This piece carries the spindle and detector of a servo motor's optical encoder at up to about 95 °C, 20,000 times a year. From the tops of four aluminium posts, which have M3 threads on a 63 mm circle at 45° and are bored 57 mm between them, and from the shaft axis, a 13 × 5 mm bearing is held with its centre 2.2 mm behind and a 14 × 5 mm bearing slides 9 mm ahead of it under a 10 N spring, with a 3 mm clamping ring between; a coupling ends 10.5 mm ahead; a detector board lies 4 mm behind on M2 screws from the front at (±8, -12.3), and must shift 0.4 mm each way; and a cap bored 46 mm stands 3 mm behind, on three M2 screws on a 51 mm circle, the first at 30°. The whole must turn 3° each way for phasing, inside a 73 mm circle and between four screw columns of the cover, 11 mm thick, which stand into that circle at (18, 35), (-35, 18), (-18, -35) and (35, -18), seen from behind.

I die-cast it in A380 and turn the fits, the hub's outside and the nose; the slots and holes are cut too, as none of these has draft. Like the posts it is aluminium, so the pilot of 56.97 mm keeps its fit when hot. Four ears, 70.5 mm across, reach the posts. Their slots have 3.4 mm of travel, which at a radius of 31.5 mm is 3° each way. Turned that far, the ears clear the cover's columns by just over 1 mm.

The hub is bored in steps: 14.01 mm at the mouth for the sliding bearing, then 13 mm up to a 1.5 mm lip for the held one. Both bearings and the ring enter from the same side, so both seats can be turned in one chucking. The hub ends 9.2 mm ahead, 1.3 mm short of the coupling.

The detector's holes are 2.8 mm for M2 screws, which gives the 0.4 mm shift. A deck of 45.8 mm centres the cap. A cored ring round the hub leaves a 3 mm web under the detector.

The part in CadQuery (millimetres):

```python
"""Encoder housing. z = 0 lies on the posts' tops, z points to the rear and y up; names in _AT count from the motor's mounting face, 140 mm ahead of the posts' tops."""

import math
import cadquery as cq

GASKET_AT = 118
SMALL_LEAD_IN = 0.3
PLAY = 0.03
DRAFT_IN = 3
CAST_R = 1
CLEAR = {2: 2.4, 3: 3.4, 4: 4.5}  # clearance holes by thread
WEB_T = 3
SEAT_PLAY = 0.02
POST_CIRCLE = 63
POST_H = 22
HOUSING_AT = GASKET_AT + POST_H
HOUSING_PLATE_D, HOUSING_PILOT_D, HOUSING_PILOT_L, HOUSING_RIM_BORE = 59, 57, 2, 45
EAR_SPAN, EAR_W, EAR_T, EAR_R, PHASING = 70.5, 11, 3, 3.5, 3.4  # slots in the ears trim the phasing by 3 degrees each way, 12 electrical
HUB_D, HUB_L, HUB_LIP_D, HUB_LIP_T, DECK_H, NOSE_D, NOSE_H = 18, 9.2, 10.5, 1.5, 4, 17, 2.2
DECK_AT, DECK_PLAY, LOCK_RING_L = HOUSING_AT + DECK_H, 0.2, 3
ENCODER_BEARING, PRELOAD_BEARING = (6, 13, 5, 8.2), (5, 14, 5, 7.4)  # a 686, clamped, and a 605 that slides; their balls run 9 apart
ENCODER_BEARING_END = DECK_AT + NOSE_H - HUB_LIP_T
ENCODER_BEARING_AT = ENCODER_BEARING_END - ENCODER_BEARING[2]
DETECTOR_SCREWS = ((-8, -12.3), (8, -12.3))
ALIGN_HOLE = 2.8
DUST_RING_BORE = 46
BOARD_CIRCLE = 51
BOARD_SCREW_ANGLE = 30


def polar(radius, angle):
    return radius * math.cos(math.radians(angle)), radius * math.sin(math.radians(angle))


def slope(length, angle):
    return length * math.tan(math.radians(angle))


def circle_of(diameter, count, first):
    return [polar(diameter / 2, first + k * 360 / count) for k in range(count)]


POSTS = circle_of(POST_CIRCLE, 4, 45)
BOARD_SCREWS = circle_of(BOARD_CIRCLE, 3, BOARD_SCREW_ANGLE)


def half_section(*points):
    """Corners as (radius, z), to be revolved about the axis."""
    return cq.Workplane("XZ").polyline(points).close()


def housing_outline():
    """The plate with its ears along x and y."""
    return (
        cq.Sketch()
        .circle(HOUSING_PLATE_D / 2)
        .rect(EAR_SPAN, EAR_W)
        .rect(EAR_W, EAR_SPAN)
        .clean()
        .vertices("not(<X or >X or <Y or >Y)")
        .fillet(CAST_R)
        .reset()
        .vertices("<X or >X or <Y or >Y")
        .fillet(EAR_R)
        .reset()
    )


def housing_bore():
    """Corners from the hub's mouth to the nose: the sliding bearing's seat, the clamped bearing's seat and its lip."""
    wide, seat, edge = (PRELOAD_BEARING[1] + SEAT_PLAY / 2) / 2, ENCODER_BEARING[1] / 2, SMALL_LEAD_IN
    step, lip = ENCODER_BEARING_AT - LOCK_RING_L - HOUSING_AT, ENCODER_BEARING_END - HOUSING_AT
    return [(wide + edge, -HUB_L), (wide, edge - HUB_L), (wide, step - edge), (seat, step + edge), (seat, lip), (HUB_LIP_D / 2, lip), (HUB_LIP_D / 2, DECK_H + NOSE_H)]


def housing_pocket(mouth):
    """The cored ring between the encoder housing's hub and its rim."""
    floor = DECK_H - WEB_T
    lean = slope(floor - mouth, 2 * DRAFT_IN)
    return (
        half_section((HUB_D / 2 + 1.5 - lean, mouth), (HOUSING_RIM_BORE / 2 + lean, mouth), (HOUSING_RIM_BORE / 2, floor), (HUB_D / 2 + 1.5, floor))
        .revolve()
        .faces(">Z")
        .edges()
        .fillet(CAST_R)
    )


pilot, deck, edge, nose = (HOUSING_PILOT_D - PLAY) / 2, (DUST_RING_BORE - DECK_PLAY) / 2, SMALL_LEAD_IN, DECK_H + NOSE_H
housing = (
    cq.Workplane("YX", origin=(0, 0, EAR_T))
    .placeSketch(housing_outline())
    .extrude(EAR_T, taper=DRAFT_IN)
    .rotate((0, 0, 0), (0, 0, 1), 45)
)
housing = housing.union(
    half_section((0, -HUB_L), (HUB_D / 2, -HUB_L), (HUB_D / 2, -HOUSING_PILOT_L), (pilot - edge, -HOUSING_PILOT_L), (pilot, edge - HOUSING_PILOT_L),
                 (pilot, EAR_T), (deck, EAR_T), (deck, DECK_H - edge), (deck - edge, DECK_H), (NOSE_D / 2, DECK_H), (NOSE_D / 2, nose), (0, nose))
    .revolve()
)
housing = housing.cut(housing_pocket(-HOUSING_PILOT_L))
housing = housing.cut(half_section((0, -HUB_L), *housing_bore(), (0, nose)).revolve())
for size, places in ((2, BOARD_SCREWS), (ALIGN_HOLE, DETECTOR_SCREWS)):
    housing = housing.cut(
        cq.Workplane("XY", origin=(0, 0, -HOUSING_PILOT_L))
        .pushPoints(places)
        .circle(size / 2)
        .extrude(HOUSING_PILOT_L + DECK_H)
    )
housing = housing.cut(
    cq.Workplane("XY")
    .polarArray(POST_CIRCLE / 2, 45, 360, len(POSTS))
    .slot2D(PHASING + CLEAR[3], CLEAR[3], 90)
    .extrude(EAR_T)
)

result = housing
```
